- One per servo, 50,000 a year. It carries a bell-shaped wheel and drives the third gear of a mini servo's train.
- Datum: its axis; z = 0 at the fixed face that it stands on.
- Runs greased on a fixed, hardened Ø1.2 pin, at about 890 rpm.
- Fixed face above, Ø2.6, at z = 3.95; end play 0.15.
- Carries a steel wheel 1.2 thick with a reamed Ø2.5 bore, whose underside must stay 0.15 above the lower face. The wheel is fitted from below.
- Drives a tempered steel wheel of 34 teeth, module 0.3, 20 degrees, profile shift -0.45, at 6.45 centres, between z = 1.75 and 3.65.
- Torque at stall 0.048 N m, with about 33 N on the driven teeth.

The centres leave a pitch radius of 6.45 - 5.1 = 1.35 mm, so the pinion has 9 teeth. So few teeth would be badly undercut, so I shift them outward by 0.45 module, which also matches the wheel. Each tooth works nearly four times as often as the wheel's, so the pinion is the harder of the two: 42CrMo4, turned, broached, hobbed and then hardened.

The bore is 1.23 mm. Hardening and the pressed-on wheel both move it a little, and it must still turn on a 1.2 mm pin. Under the teeth 0.5 mm of steel is left.

I hob the teeth right through the lower stub, which is turned to 2.525 mm. Their stumps then grip the wheel's 2.5 mm bore like a knurl, and the full teeth above form its shoulder. Both ends finish in plain rings of 1.85 mm, below the tooth roots, so the hob misses them and they run smoothly as thrust faces. The length is 3.8 mm, for 0.15 mm of play.

The model, in build123d:

```python
"""Second pinion."""

import math
from typing import NamedTuple
from build123d import *

class Teeth(NamedTuple):
    """Involute teeth. shift and trim, by which the tips are turned down, are in modules; backlash is taken off the tooth's thickness."""

    module: float
    count: int
    shift: float
    backlash: float
    trim: float = 0
    pressure_angle: float = 20

    @property
    def pitch_r(self):
        return self.module * self.count / 2

    @property
    def tip_r(self):
        return self.pitch_r + self.module * (1 + self.shift - self.trim)

    @property
    def root_r(self):
        return self.pitch_r - self.module * (1.25 - self.shift)


MODULE = 0.3
SHIFT = 0.45  # pinions outward and wheels inward, against undercut
MOTOR_PINION, PINION_1, PINION_2 = (Teeth(MODULE, count, SHIFT, 0.01, 0.1) for count in (8, 8, 9))
GEAR_BORE_D = 1.23  # broached; pressing the wheel on closes it by 0.013 at most
GEAR_GAP = 0.4
PRESS = 0.025  # a pinion's toothed stub is this much over its wheel's reamed bore
EDGE = 0.1  # chamfer of the small gears
HUB_D, HUB_PROUD = 1.85, 0.15  # a pinion's plain ends are the thrust faces
WHEEL_2_BORE_D = 2.5
BELL_ROOF_T = 1.2
WHEEL_3_T = 1.9
TURRET_Z = 21.9
WHEEL_2_TOP_Z = TURRET_Z + HUB_PROUD + BELL_ROOF_T
WHEEL_3_Z = WHEEL_2_TOP_Z + GEAR_GAP
GEAR_TOP_Z = WHEEL_3_Z + WHEEL_3_T + HUB_PROUD
PINION_2_L = GEAR_TOP_Z - TURRET_Z
ON_BASE = (Align.CENTER, Align.CENTER, Align.MIN)


def polar(radius, degrees):
    return radius * math.cos(math.radians(degrees)), radius * math.sin(math.radians(degrees))


def gear_outline(teeth, tip_r=None):
    """All teeth of a gear, the first one centred on +x."""
    tip_r, pressure = tip_r or teeth.tip_r, math.radians(teeth.pressure_angle)
    base_r = teeth.pitch_r * math.cos(pressure)
    thickness = teeth.module * (math.pi / 2 + 2 * teeth.shift * math.tan(pressure)) - teeth.backlash

    def half_tooth(r):
        roll = math.acos(min(base_r / r, 1))
        return math.degrees(thickness / (2 * teeth.pitch_r) + math.tan(pressure) - pressure - math.tan(roll) + roll)

    foot_r = max(base_r, teeth.root_r)
    radii = [foot_r + (tip_r - foot_r) * f for f in (0, 0.15, 0.4, 0.7, 1)]
    step, foot, tip = 360 / teeth.count, half_tooth(foot_r), half_tooth(tip_r)
    with BuildSketch() as outline:
        with BuildLine():
            for middle in (k * step for k in range(teeth.count)):
                for side in (-1, 1):
                    Spline(*[polar(r, middle + side * half_tooth(r)) for r in radii])
                    if foot_r > teeth.root_r:
                        Line(polar(teeth.root_r, middle + side * foot), polar(foot_r, middle + side * foot))
                CenterArc((0, 0), tip_r, middle - tip, 2 * tip)
                CenterArc((0, 0), teeth.root_r, middle + foot, step - 2 * foot)
        make_face()
    return outline.sketch


def turned(*points):
    """A half section (radius, z), to be revolved about z."""
    with BuildSketch(Plane.XZ) as half:
        Polygon(*points, align=None)
    return half.sketch


def pinion_profile(teeth, length, stub_d=0.0, wheel_t=0.0):
    """A pinion blank's outside from z = 0 up: a plain end, the stub that is pressed into the wheel, and the teeth."""
    end = [(teeth.tip_r, length - EDGE), (teeth.tip_r - EDGE, length)]
    if not stub_d:
        return [(teeth.tip_r - EDGE, 0), (teeth.tip_r, EDGE), *end]
    hub_r, stub_r, shoulder = HUB_D / 2, (stub_d + PRESS) / 2, HUB_PROUD + wheel_t
    return [(hub_r, 0), (hub_r, HUB_PROUD), (stub_r - EDGE / 2, HUB_PROUD), (stub_r, HUB_PROUD + EDGE), (stub_r, shoulder), (teeth.tip_r, shoulder), *end]


PINION_2_PROFILE = pinion_profile(PINION_2, PINION_2_L - HUB_PROUD, WHEEL_2_BORE_D, BELL_ROOF_T)
teeth = PINION_2
bore_d = GEAR_BORE_D
profile = PINION_2_PROFILE
hub_l = HUB_PROUD

length = profile[-1][1]
with BuildPart() as blank:
    revolve(turned((0, 0), *profile, (0, length)))
    with BuildSketch():
        Circle(teeth.tip_r + 1)
        add(gear_outline(teeth, teeth.tip_r + 0.01), mode=Mode.SUBTRACT)
    extrude(amount=length, mode=Mode.SUBTRACT)
    if hub_l:
        with Locations((0, 0, length)):
            Cylinder(HUB_D / 2, hub_l, align=ON_BASE)
    Hole(bore_d / 2)

result = blank.part
```
